A toy robot needs a coloured trim that wraps the front of its waist and rises as a plate over its belly, 100,000 a year, and that a child cannot pick off. It lies on a white ABS shell with rounded-square sections. With heights from the floor, the waist's half width and front depth are 48 and 39 mm at 106, 44.5 and 38.5 at 116, and 44 and 39.5 at 128; over it, from 123 up, the chest measures 49.5 and 42.5 at 128, and 50.7 and 45 at 143. The shell is 1.2 mm thick and has 3 mm holes, running front to back, 28 mm either side of the middle at height 120 and in the middle at 135; its side seams must stay free, and a round buckle 20.6 mm across sits below, centred at height 98.

The trim must follow two curved surfaces and stay on for good, so I mould band and plate as one piece in ABS, which bonds to the ABS shell with solvent.

- The back copies waist and chest with a 0.1 mm gap. The front lies 1.5 mm off the shell, which leaves 1.4 mm of plastic.
- Three pegs of 2.88 mm enter the 3 mm holes; the 0.12 mm of play is for the solvent. They reach 1 mm past the shell's wall and run front to back, along the mould's pull.
- The band is about 8 mm high at the sides and deepens toward the middle, where its lower edge arches over the buckle.
- Its ends stop 1.5 mm short of the side seams, so the shell can be opened.
- The plate is 41 mm wide and rises to height 143. The edges narrow outward by 1 degree for release.
- A 9.4 mm ringed knob decorates the middle at height 114.

The model, in CadQuery:

```python
"""Belt."""

import math
import cadquery as cq

FAR = 60  # beyond the skin of every shell
WALL = 1.2
SHELL_DRAFT = 1.5
PEG, GLUE = 3, 0.12  # trim pegs and their play for the solvent
TRUNK_ROWS = ((59, 8, 6, 6, 2.2), (60.5, 18, 13, 14, 2.2), (64.5, 30, 22, 24, 2.3), (71, 40.5, 29, 32, 2.4), (78, 47, 34, 38, 2.55), (87, 51, 37.5, 41.5, 2.7), (96, 51, 39, 42.5, 2.7), (106, 48, 39, 42, 2.8),
              (116, 44.5, 38.5, 41, 2.9), (128, 44, 39.5, 41, 2.9), (143, 44, 42, 41, 2.9), (155, 42.5, 41.5, 39, 2.6), (165, 38.5, 38, 36.2, 2.25), (170, 35.2, 35, 34.6, 2.1), (175, 32.6, 32.6, 32.6, 2))
CHEST_ROWS = ((123, 40, 35, 36.5, 3), (125, 46, 39.8, 41, 3.1), (128, 49.5, 42.5, 43.2, 3.2), (134, 50.7, 44, 44, 3.3), (143, 50.7, 45, 44, 3.3), (153, 50.7, 44, 42, 3.3), (163, 50.7, 38.5, 36, 3.3),
              (171, 50.2, 28.5, 26.5, 3.3), (176.5, 49.2, 16, 15, 3.3), (179, 47, 6, 6, 3.3))
BELT = [(0, 124.1), (52, 124.1), (52, 117.5), (36, 116.5, 30), (24, 114.6, 30), (14, 111.5, 10), (9, 105.5), (5, 108.2, 6), (0, 109)]
BELLY_PLATE = [(0, 143), (8, 140.2, 14), (20.5, 140), (18.8, 122), (0, 122)]
TRIM_T, TRIM_GAP = 1.5, 0.1
BELT_PEGS = ((-28, 120), (28, 120), (0, 135))
KNOB_Z, KNOB_D = 114, 9.4


def slope(degrees):
    return math.tan(math.radians(degrees))


def polar(radius, degrees):
    return radius * math.cos(math.radians(degrees)), radius * math.sin(math.radians(degrees))


def rod(d, start, end, draft):
    """A round post or hole, d across at start, that widens by its draft toward the end."""
    way = cq.Vector(end) - cq.Vector(start)
    return cq.Solid.makeCone(d / 2, d / 2 + way.Length * slope(draft), way.Length, cq.Vector(start), way)


def outline(workplane, points, grow=0.0):
    """A closed wire through corners (u, v) or (u, v, radius), moved outward by grow; the first corner is sharp."""
    corners = [cq.Vector(p[0], p[1]) for p in points]
    around = lambda items: zip(items[-1:] + items[:-1], items, items[1:] + items[:1])
    sense = math.copysign(1, sum(b.cross(c).z for _, b, c in around(corners)))
    out = lambda a, b: (b - a).normalized().cross(cq.Vector(0, 0, sense))
    moved = [b + (out(a, b) + out(b, c)) * (grow / (1 + out(a, b).dot(out(b, c)))) for a, b, c in around(corners)]
    wire = workplane.moveTo(moved[0].x, moved[0].y)
    for p, (a, b, c) in list(zip(points, around(moved)))[1:]:
        if len(p) < 3:
            wire = wire.lineTo(b.x, b.y)
            continue
        back, on = (a - b).normalized(), (c - b).normalized()
        half = math.acos(back.dot(on)) / 2
        leg = min(p[2] / math.tan(half), 0.47 * (a - b).Length, 0.47 * (c - b).Length)
        first, last = b + back * leg, b + on * leg
        middle = b + (back + on).normalized() * (leg * (1 - math.sin(half)) / math.cos(half))
        wire = wire.lineTo(first.x, first.y).threePointArc((middle.x, middle.y), (last.x, last.y))
    return wire.close()


def both_sides(points):
    """The whole of a symmetric outline, from its half at positive u."""
    return list(points) + [(-p[0], *p[1:]) for p in reversed(points) if p[0]]


def half_section(z, left, right, depth, fullness, past):
    """The front half of a rounded section at height z, which leans in from the parting by the shells' draft. Fullness 2 is an ellipse, 4 nearly square."""
    middle, half, rise = (right - left) / 2, (right + left) / 2, depth + past
    lean = min(slope(SHELL_DRAFT) * rise, 0.6 * half)
    fine = []
    for k in range(201):
        c, s = polar(1, 0.9 * k)
        up = abs(s) ** (2 / fullness) if 0 < k < 200 else 0
        fine.append(cq.Vector(middle + (half - lean * up) * math.copysign(abs(c) ** (2 / fullness), c), past - rise * up, z))
    run = [0]
    for a, b in zip(fine, fine[1:]):
        run.append(run[-1] + (b - a).Length)
    points = [fine[0]]
    for k in range(1, 12):
        s = run[-1] * k / 12
        i = max(j for j in range(200) if run[j] <= s)
        points.append(fine[i] + (fine[i + 1] - fine[i]) * ((s - run[i]) / (run[i + 1] - run[i])))
    points.append(fine[-1])
    ways = [cq.Vector(-lean, way * rise, 0).normalized() * (run[-1] / 12) for way in (-1, 1)]
    return cq.Wire.assembleEdges([
        cq.Edge.makeSpline(points, tangents=ways, parameters=list(range(13)), scale=False),
        cq.Edge.makeLine(points[-1], points[0]),
    ])


def flowing(rows, count):
    """Rows at even steps, on curves that pass through the given ones and never overshoot them."""
    steps = [math.hypot(b[0] - a[0], max(abs(v - u) for u, v in zip(a[1:5], b[1:5]))) for a, b in zip(rows, rows[1:])]
    rates = [[(v - u) / h for u, v in zip(a, b)] for a, b, h in zip(rows, rows[1:], steps)]
    slopes = [rates[0], *([2 * p * q / (p + q) if p * q > 0 else 0 for p, q in zip(a, b)] for a, b in zip(rates, rates[1:])), rates[-1]]
    out = []
    for i in range(count):
        s, k = i * sum(steps) / (count - 1), 0
        while k < len(steps) - 1 and s > steps[k]:
            s, k = s - steps[k], k + 1
        t, h = s / steps[k], steps[k]
        out.append([(1 + 2 * t) * (1 - t) ** 2 * a + t * (1 - t) ** 2 * h * p + t * t * (3 - 2 * t) * b + t * t * (t - 1) * h * q for a, b, p, q in zip(rows[k], rows[k + 1], slopes[k], slopes[k + 1])])
    return out


def lofted(rows, grow, past, count):
    """The front half of a sculpted body. A row is (z, reach to -x, to +x, to -y, to +y, fullness); the half lies at y < past; grow moves its skin outward."""
    rows, sections = flowing(rows, count), []
    for below, row, above in zip(rows[:1] + rows[:-1], rows, rows[1:] + rows[-1:]):
        slopes = [(above[i] - below[i]) / (above[0] - below[0]) for i in range(1, 5)]
        mean = sum(slopes) / 4
        lift = -grow * mean / math.hypot(1, mean)
        left, right, front = (size + s * lift + grow * math.hypot(1, s) for size, s in zip(row[1:4], slopes))
        sections.append(half_section(row[0] + lift, left, right, front, row[5], past))
    return cq.Workplane(obj=cq.Solid.makeLoft(sections))


def even_sided(*rows):
    """Rows (z, half width, front, back, fullness) of a body that is the same left and right."""
    return tuple((z, half, half, *rest) for z, half, *rest in rows)


def trunk(grow):
    return lofted(even_sided(*TRUNK_ROWS), grow, 0.6 + 0.03 * grow, 24)


def chest(grow):
    return lofted(even_sided(*CHEST_ROWS), grow, 0.9 + 0.03 * grow, 22)


def column(points):
    """An outline on the torso, drawn through along the pull; it has its size near the skin."""
    ends = [outline(cq.Workplane("XZ", origin=(0, y, 0)), points, (y + 36) * slope(1)).val() for y in (2, -FAR)]
    return cq.Workplane(obj=cq.Solid.makeLoft(ends, True))


def make_belt():
    band = trunk(TRIM_T).intersect(column(both_sides(BELT)))
    plate = chest(TRIM_T).intersect(column(both_sides(BELLY_PLATE)))
    knob = outline(
        cq.Workplane("XY", origin=(0, 0, KNOB_Z)),
        [(0, -42.6), (2.3, -42.6, 1.4), (2.4, -40), (0, -40)],
    ).revolve(360, (0, 0), (0, 1))
    behind = cq.Workplane("XY", origin=(0, -1.5, 0)).box(600, 300, 600, centered=(True, False, True))
    belt = (
        band.union(plate)
        .union(rod(KNOB_D, (0, -42, KNOB_Z), (0, -30, KNOB_Z), 3))
        .cut(rod(KNOB_D - 2.6, (0, -41, KNOB_Z), (0, -50, KNOB_Z), 3))
        .union(knob)
        .cut(behind)
        .cut(trunk(TRIM_GAP))
        .cut(chest(TRIM_GAP))
    )
    for (x, z), under in zip(BELT_PEGS, (trunk, trunk, chest)):
        peg = cq.Workplane("XZ", origin=(x, -20, z)).circle((PEG - GLUE) / 2).extrude(30)
        belt = belt.union(peg.intersect(under(0.8)).cut(under(-WALL - 1)))
    return belt


result = make_belt()
```
